- Carries the castoring nose wheel of a 2,500 kg aircraft from one side, so that the wheel comes off without dropping the leg.
- Datum: ground level, and the vertical swivel axis.
- Above: a stem of 40 mm on the swivel axis, a tube of 42CrMo4 with an 8 mm wall, and the strut's end face at a height of 330 mm.
- Wheel: 290 mm tyre, 114 mm wide, centred on the swivel axis sideways. Its axle lies 145 mm high and 30 mm behind the axis.
- The axle's shoulder faces the fork 78 mm to the right of the middle. Beyond it a 20 mm stub, 48 mm long, ends in an M20 thread for a nut.
- Load: 4.8 kN standing, 14 kN with the strut fully compressed.
- Wet runways, stones. 50 a year.

Only one side is allowed, so the arm works in bending. Its middle lies 88 mm from the wheel's centre: 14 kN × 88 mm = 1.23 kN m. A flat bar of 90 × 20 mm has a section modulus of 6,000 mm³, which gives 205 MPa. On the inside of the bend the curve raises this by a fifth, to 246. The push along the arm and its 15 mm offset from the axle add about 16, which makes 262, still below the 345 MPa at which S355 yields in this thickness. That steel also bends and welds readily, and the stem has to be welded in. The stem's 42CrMo4 is less willing: it hardens and cracks beside a weld unless both parts are first heated to 250 °C, welded with a low-hydrogen filler, cooled slowly and stress-relieved at 550 °C.

One bend makes the whole shape, so I form it from bar instead of milling a block. The bend has 30 mm inside radius, one and a half times the thickness. Bent cold, its outside would stretch by 10 / 40 = 25%, more than the 22% that S355 is sure to bear, so normalised bar is bent at 900 °C and cools in still air. The top lies between tyre and strut with 20 mm over the tyre, and the arm stands 21 mm from its side.

The bar is centred 15 mm behind the swivel axis, halfway to the axle, so its width covers both holes. The 40 mm hole takes the stem, and the 20 mm one is reamed for the axle's stub. Both are drilled in a jig after bending, since they set the trail.

The strut seats on the fork's top, so the stem's weld must run underneath. There the hole has a 5 mm chamfer at 45°, which the weld fills. The weld also sets the bar's width: 76 mm would bear the load, at 312 MPa, but leave only 3 mm ahead of the hole, less than the chamfer takes. With 90 mm there are 10 mm ahead of the hole, and 5 mm ahead of the chamfer.

CAD program (OpenSCAD, mm):

```openscad
// Nose fork.

$fn = 96;
eps = 0.01;

NOSE_TYRE = [290, 114];  // 11 x 4.00-5
NOSE_AXLE_Z = NOSE_TYRE[0] / 2;
TRAIL = 30;
STEM_D = 40;
AXLE_D = 20;
FORK = 20;
FORK_X = 78;
FORK_Z = 310;
FORK_R = 40;
FORK_W = 90;
FORK_END = 38;
WELD_GROOVE = 5;  // the chamfer under the stem's hole, which the weld fills

x = -FORK_X - FORK / 2;
z = FORK_Z + FORK / 2;
groove = STEM_D / 2 + WELD_GROOVE;

// Points of the bend at radius r, from angle a to angle b.
function bend(r, a, b, n = $fn / 4) = [
    for (i = [0 : n])
        let (t = a + (b - a) * i / n)
            [x + FORK_R + r * cos(t), z - FORK_R + r * sin(t)]
];

// The bent plate from the side; its x and y are the aircraft's x and z.
module profile() {
    foot = NOSE_AXLE_Z - FORK_END;
    polygon(concat(
        [[FORK_END, z + FORK / 2]],
        bend(FORK_R + FORK / 2, 90, 180),
        [[x - FORK / 2, foot], [x + FORK / 2, foot]],
        bend(FORK_R - FORK / 2, 180, 90),
        [[FORK_END, z - FORK / 2]]
    ));
}

difference() {
    translate([0, TRAIL / 2, 0])
        rotate([90, 0, 0])
            linear_extrude(height = FORK_W, center = true)
                profile();

    // stem
    translate([0, 0, FORK_Z - 1])
        cylinder(d = STEM_D, h = FORK + 2);

    // axle
    translate([-FORK_X - FORK - 1, TRAIL, NOSE_AXLE_Z])
        rotate([0, 90, 0])
            cylinder(d = AXLE_D, h = FORK + 2);

    // weld groove
    translate([0, 0, FORK_Z - eps])
        cylinder(r1 = groove + eps, r2 = 0, h = groove + eps);  // 45 degrees
}
```
